- Fixed outer gear of a 10:1 planetary stage in a robot joint; the sun has 15 teeth.
- Three planets: 59 teeth, module 0.5, 20°, shifted by +1.8 modules, 32.05 across the tips, centred 19.5 from the axis, 12 wide.
- Along the axis it has from z 11.8 (a lip in its seat) to z 24.5 (a closing ring).
- Aluminium seat: bore 76, with two open keyways at 90° and 270°, 2.04 wide and 1 deep, which run from z 13.2 out through the closing ring's end. The seat runs up to 50 K warmer than at assembly.
- Torque on this gear: 108 N m for a second, 22.5 N m continuous, both ways.
- Play in each mesh about 0.024 mm. Greased for life.
- Needed: 1,500 a year.

A 10:1 stage with a 15-tooth sun needs 15 × 9 = 135 teeth here. A shift of 2.89 modules lets them mesh with planets 19.5 from the axis.

The bore of the seat leaves a thin ring: 2.4 of steel behind the tooth roots. A quench would pull that out of round, so I use 42CrMo4 pre-hardened to 30 HRC. It is turned from tube, keyed by milling and broached, and the outside is ground true to the teeth. Each planet loads it with about 1,040 N over 12 mm, which this hardness should bear.

The outside is 76.05, a press of 0.05. At 50 K the aluminium grows away by about 0.04, so little grip remains. Retaining compound keeps the ring still, and two keys carry the torque if it lets go. Their slots are 10 long and 1.2 deep, and leave 1.15 above the roots.

CAD program (CadQuery, mm):

```python
"""Ring gear."""

from math import acos, cos, degrees, pi, radians, sin, tan
import cadquery as cq

EDGE = 0.3
LEAD_IN = 0.5
OUTPUT_BEARING = (50, 66, 8)
WASHER = (8, 14, 0.3)
Z_BEARING = 2.2
Z_BEARING_END = Z_BEARING + OUTPUT_BEARING[2]
SEAT_LIP_T = 1.6
MODULE, PRESSURE_ANGLE = 0.5, 20
PLANET_TEETH = 59
RING_TEETH = 135
PLANET_R = 19.5  # from the gear's axis to each planet's
PLANET_SHIFT = 1.8
RING_SHIFT = 2.89
TIP_CUT = 0.25
THINNING = 0.012  # of every tooth, for play in the mesh
PLANET_W, PLANET_FLOAT = 12, 0.1
RING_D, RING_GRIP, Z_RING = 76, 0.05, Z_BEARING_END + SEAT_LIP_T
Z_PLATE = Z_RING + PLANET_W + PLANET_FLOAT + 2 * WASHER[2]
KEY_W = 2
KEY_L = 10
KEY_DEPTH = 1.2
KEY_ANGLES = (90, 270)
Z_KEY = 18.5


def polar(r, angle):
    return r * cos(radians(angle)), r * sin(radians(angle))


def around(count, start=0):
    return [start + 360 * k / count for k in range(count)]


def radial(angle, distance):
    """The plane that faces outward at this angle: its x runs round the ring, its y along the axis."""
    return cq.Plane(origin=(*polar(distance, angle), 0), xDir=(*polar(1, angle + 90), 0), normal=(*polar(1, angle), 0))


def gear_outline(module, teeth, shift, thinning, tip, root):
    """Involute spur teeth between two radii, the first one on +x."""
    pitch, alpha = module * teeth / 2, radians(PRESSURE_ANGLE)
    base = pitch * cos(alpha)

    def half_angle(r):
        roll = acos(min(base / r, 1))
        return degrees((module * (pi / 2 + 2 * shift * tan(alpha)) - thinning) / (2 * pitch) + tan(alpha) - alpha - tan(roll) + roll)

    radii = [root + (tip - root) * k / 6 for k in range(7)]
    outline = cq.Workplane("XY").moveTo(*polar(root, -half_angle(root)))
    for a in around(teeth):
        rising = [polar(r, a - half_angle(r)) for r in radii]
        falling = [polar(r, a + half_angle(r)) for r in radii[::-1]]
        outline = (
            outline.spline(rising[1:], includeCurrent=True)
            .threePointArc(polar(tip, a), falling[0])
            .spline(falling[1:], includeCurrent=True)
            .threePointArc(polar(root, a + 180 / teeth), polar(root, a + 360 / teeth - half_angle(root)))
        )
    return outline.close()


def tip_radius(teeth, shift):
    return MODULE * (teeth / 2 + 1 + shift - TIP_CUT)


KEY_FLOOR = RING_D / 2 - KEY_DEPTH


def key_slot(angle):
    return cq.Workplane(radial(angle, KEY_FLOOR)).center(0, Z_KEY).slot2D(KEY_L, KEY_W, 90)


RING_TIP_R, RING_ROOT_R = MODULE * (RING_TEETH / 2 - 1 + RING_SHIFT), PLANET_R + tip_radius(PLANET_TEETH, PLANET_SHIFT) + 0.25 * MODULE


def ring_teeth():
    """The opening of the ring gear, with a tooth space on +x."""
    return gear_outline(MODULE, RING_TEETH, RING_SHIFT, -THINNING, tip=RING_ROOT_R, root=RING_TIP_R)


ring = (
    cq.Workplane("XY", origin=(0, 0, Z_RING))
    .circle((RING_D + RING_GRIP) / 2)
    .extrude(Z_PLATE - Z_RING)
    .faces("<Z").edges().chamfer(LEAD_IN)
    .faces(">Z").edges().chamfer(EDGE)
)
ring = ring.cut(ring_teeth().extrude(Z_PLATE))
for a in KEY_ANGLES:
    ring = ring.cut(key_slot(a).extrude(KEY_W))

result = ring
```
